The electrical cabinet on top of a driverless truck needs a base that ties its walls together and bolts to the truck's deck. Cabinet and contents weigh about 100 kg, and the truck can brake at 1.9 m/s² when empty.

Take the middle of the cabinet's rear outer face as datum, x forward, in mm. The rear wall is 3 thick. It wraps round two R60 corners with its outside at y ±330, and ends at x = 64. From there to the front face at x = 628, removable 3 thick doors close the sides, also with their outsides at ±330. They hang down to 3 above the deck. The front wall is 3 thick.

The deck has M6 threads at (150, ±230) and (510, ±230), and a cable opening 160 along x by 300 across, centred at (320, 0), with R20 corners. Build rate: 60 a year.

Walls stand on this plate and are welded to it, and four M6 screws hold it down. I choose 5 mm S235. The doors end 3 mm above the deck, so a 5 mm floor rises 2 mm behind their lower edges and leaves no open slit.

The outline has a step for the same reason. Along the rear wall it is 660 mm wide with 60 mm corners, flush with the wall's outside. From x = 64 forward it narrows to 654 mm, so that the doors pass outside its edge and finish flush.

Braking puts only about 100 × 1.9 = 190 N on the four screws, so strength does not set the thickness. The cable opening repeats the deck's, 160 × 300 mm with 20 mm corners, and leaves no edge for a cable to catch on. The screw holes are 6.6 mm. The plate is laser-cut and needs no bends.

CAD program (CadQuery, mm):

```python
"""Cabinet floor. Here x = 0 is the front face of the truck's body, so the cabinet's rear outer face, the brief's datum, is at x = -670; z = 0 is the deck's top."""

import cadquery as cq

SIDES = (-1, 1)
SKIN_T = 3
BRACKET_T = 5
CLEAR = {3: 3.4, 5: 5.5, 6: 6.6, 8: 9, 10: 11, 12: 13.5, 16: 17.5, 20: 22}  # ISO 273 medium
CABINET_PORT = (-350, 0, 160, 300)
CABINET_X = (-670, -42)
CABINET_Y = 330
CABINET_R = 60
CABINET_SEAM = CABINET_X[0] + CABINET_R + 4
CABINET_BOLTS = [(x, s * 230) for s in SIDES for x in (-520, -160)]


def both_sides(half):
    """The whole of an outline that is symmetric about v = 0."""
    return half + [(u, -v) for u, v in reversed(half)]


port = (
    cq.Workplane("XY")
    .center(*CABINET_PORT[:2])
    .rect(*CABINET_PORT[2:])
    .extrude(BRACKET_T)
    .edges("|Z")
    .fillet(20)
)

floor = (
    cq.Workplane("XY")
    .polyline(both_sides([
        (CABINET_X[1], CABINET_Y - SKIN_T),
        (CABINET_SEAM, CABINET_Y - SKIN_T),
        (CABINET_SEAM, CABINET_Y),
        (CABINET_X[0], CABINET_Y),
    ]))
    .close()
    .extrude(BRACKET_T)
    .edges("|Z and <X")
    .fillet(CABINET_R)
    .cut(port)
    .faces(">Z")
    .workplane(origin=(0, 0, BRACKET_T))
    .pushPoints(CABINET_BOLTS)
    .hole(CLEAR[6])
)

result = floor
```
